When a robot joint loses power, a 4 mm steel pin drops beside the motor shaft, 31 mm from its axis, and this wheel must catch on it within 70° of shaft rotation, wherever it stood. The wheel runs on a 43 mm seat between two friction rings of 51 mm outside diameter, pressed together with up to 110 N, and slips at up to 1.8 N m to spare a 100 to 1 reducer; the pin's tip waits 1 mm above the wheel and travels 3.5 mm, and beside the wheel the pin's fixed bracket stands 34 mm from the axis and a fixed guard 36.5 mm. The yearly need is 300.

The wheel is a flat ring with catches, so I cut it by laser from 2 mm stainless 304 and tumble it, as burrs would score the linings. At 2 mm thick, the pin passes right through and ends 0.5 mm beyond.

The bore is 43.3 mm, free to turn on its seat when the clutch slips. The ring is 54 mm across, so the linings bear on it over their full width.

Six spokes, 6 mm wide, reach out to 33 mm, which covers the whole pin and stays more than 3 mm from the guard. The pin's bracket is closer: with the bore's play taken up, the tips pass it by 0.8 mm, so the spokes can't grow longer. If the pin lands on a spoke, it drops behind it and catches the next one, so the wheel turns 60° at most.

At slip the pin pushes with 1.8 / 0.031 = 58 N. At the spoke's root, 4 mm further in, that gives 58 x 4 / 12 = 19 MPa. The tips are rounded by 1.5 mm.

The model, in build123d:

```python
"""Large brake wheel."""

import math
from functools import cache
from types import SimpleNamespace
from build123d import *

LARGE = SimpleNamespace(
    name="Large", r=61, stub_r=59, face=74, seam=69, band=6, rim=60, top=75, socket_d=106, socket=11, ring_n=16, ring_m=4, ring_l=14, pin=(4, 10),
    skirt_d=116, room_r=56, cap_screw_r=54.5, cap_m=3, boss_d=10, recess_r=58, cap_room_r=49, cap_face_r=46,
    gear=SimpleNamespace(od=115, ft=9, pcd=102, m=4, body=90, depth=27.5, outz=21, l=55.5, bore=29, shaft=35, outd=76, opcd=57, ind=42, ipcd=35.5, grams=(1428, 420, 200), name="strain wave reducer, hollow unit 25 of the high-torque series, 100 to 1, 140 N m mean, 204 N m peak, bore 29"),
    motor=SimpleNamespace(od=85, stack=23, head=5.5, gap_d=63, bore=51, rim=2.2, grams=(291, 170, 191), name="frameless torque motor 85 x 23, bore 51, 48 V, 0.13 N m/A, 1.8 N m rated, 2.6 N m peak, 3000 rpm"),
    bearing=(50, 65, 7), hub_bore=25, hub_screw=30, tube_d=22, tube_bore=19, web=7, gear_screw=16, output_screw=12,
    sleeve_r=47, floor_threads=(10, 10), stub_room=(48, -27, 44), way_x=35.5, guard_x=36.5, pin_r=31, ring_d=56, ring_bore=27, ring_pcd=35.5, post_r=38, board_r=48, encoder_d=42, retainer_r=25,
    plugs={"flange power": (30, -30), "flange second power": (39, -25), "flange bus": (39, -43), "motor": (30, 32), "tube power": (30, 92), "tube second power": (39, 80), "tube bus": (39, 100), "brake": (30, 187), "encoder": (30, 262)},
    clutch_d=43, lining_d=51, spring=(51, 43.4, 0.45, 4, 3.1), rated=140, peak=200)
SMALL = SimpleNamespace(
    name="Small", r=42, stub_r=40, face=52, seam=61.5, band=4.5, rim=44, socket_d=72, socket=9, ring_n=8, ring_m=3, ring_l=10, pin=(3, 6),
    top=65,
    skirt_d=80.4, room_r=38, cap_screw_r=36.5, cap_m=2.5, boss_d=8, recess_r=39.5, cap_room_r=32.5, cap_face_r=29,
    gear=SimpleNamespace(od=80, ft=7, pcd=74, m=3, body=64, depth=28.5, outz=20, l=56.5, bore=19, shaft=24, outd=54, opcd=40, ind=32, ipcd=25.5, grams=(655, 200, 120), name="strain wave reducer, hollow unit 17 with 80 flange, 100 to 1, 39 N m mean, 54 N m peak, bore 19"),
    motor=SimpleNamespace(od=60, stack=10, head=4.5, gap_d=43, bore=33, rim=1.8, grams=(68, 70, 54), name="frameless torque motor 60 x 10, bore 33, 48 V, 0.09 N m/A, 0.5 N m rated, 0.8 N m peak, 4000 rpm"),
    bearing=(35, 47, 7), hub_bore=16.5, hub_screw=20, tube_d=15, tube_bore=12, web=6, gear_screw=12, output_screw=10,
    sleeve_r=None, floor_threads=(7, 6.3), stub_room=(31, -22, 29), way_x=25.5, guard_x=28.2, pin_r=25, ring_d=44, ring_bore=18.5, ring_pcd=24, post_r=32, board_r=36.5, encoder_d=32, retainer_r=18.5,
    plugs={"flange power": (21.5, -30), "flange bus": (30.5, -42), "motor": (21.5, 32), "tube power": (21.5, 92), "tube bus": (30.5, 88), "brake": (21.5, 187), "encoder": (21.5, 262)},
    clutch_d=32.5, lining_d=39, spring=(38.5, 33, 0.4, 3, 2.9), rated=32, peak=54)
WHEEL_SPOKES = 6
WHEEL_T = 2
STANDOFF = 10
BOARD_T = 1.6
WHEEL_PLAY = 0.3
LINING_T = 0.5
PRESSURE_T = 0.8
SHIM_T = 0.2
SPRING_H = 1
for j in (LARGE, SMALL):
    j.output = j.band - j.seam  # the reducer's output face, and the end of the housing's skirt
    j.seat = j.output + j.gear.outz
    j.input = j.seat + j.gear.l - j.gear.outz - 1
    j.stack_top = j.input + 2 + j.motor.stack
    j.wall_under = j.stack_top + j.motor.head + 1
    j.clutch = j.wall_under + j.bearing[2]  # the clutch stands on the journal's end and the bearing's inner ring
    j.wall = j.clutch + 1.5
    j.wheel = j.clutch + SHIM_T + SPRING_H + PRESSURE_T + LINING_T
    j.hub_end = j.wheel + WHEEL_T + LINING_T
    j.board = j.wall + STANDOFF
    j.retainer = j.board + BOARD_T + STANDOFF
    j.spigot_end = -j.seam - j.socket


def brake_wheel(j):
    """With the power off, the brake's pin drops between its spokes. It slips between two linings at 1.8 N m (J1: 0.7, small: 0.45), under the reducer's peak.

    Each rotor's slip torque is set on the bench by the shim under its spring: 0.1 changes it by 5%. With 0.25 of lining worn away J2 still holds 160 N m.
    """
    with BuildPart() as part:
        with BuildSketch() as sketch:
            Circle(j.pin_r - 4)
            with PolarLocations(j.pin_r - 4, WHEEL_SPOKES):
                Rectangle(12, 6)
            fillet([v for v in sketch.vertices() if math.hypot(v.X, v.Y) > j.pin_r - 5], 1.5)
            Circle((j.clutch_d + WHEEL_PLAY) / 2, mode=Mode.SUBTRACT)
        extrude(amount=WHEEL_T)
    return part.part


@cache
def make_large_brake_wheel():
    return brake_wheel(LARGE)


result = make_large_brake_wheel()
```
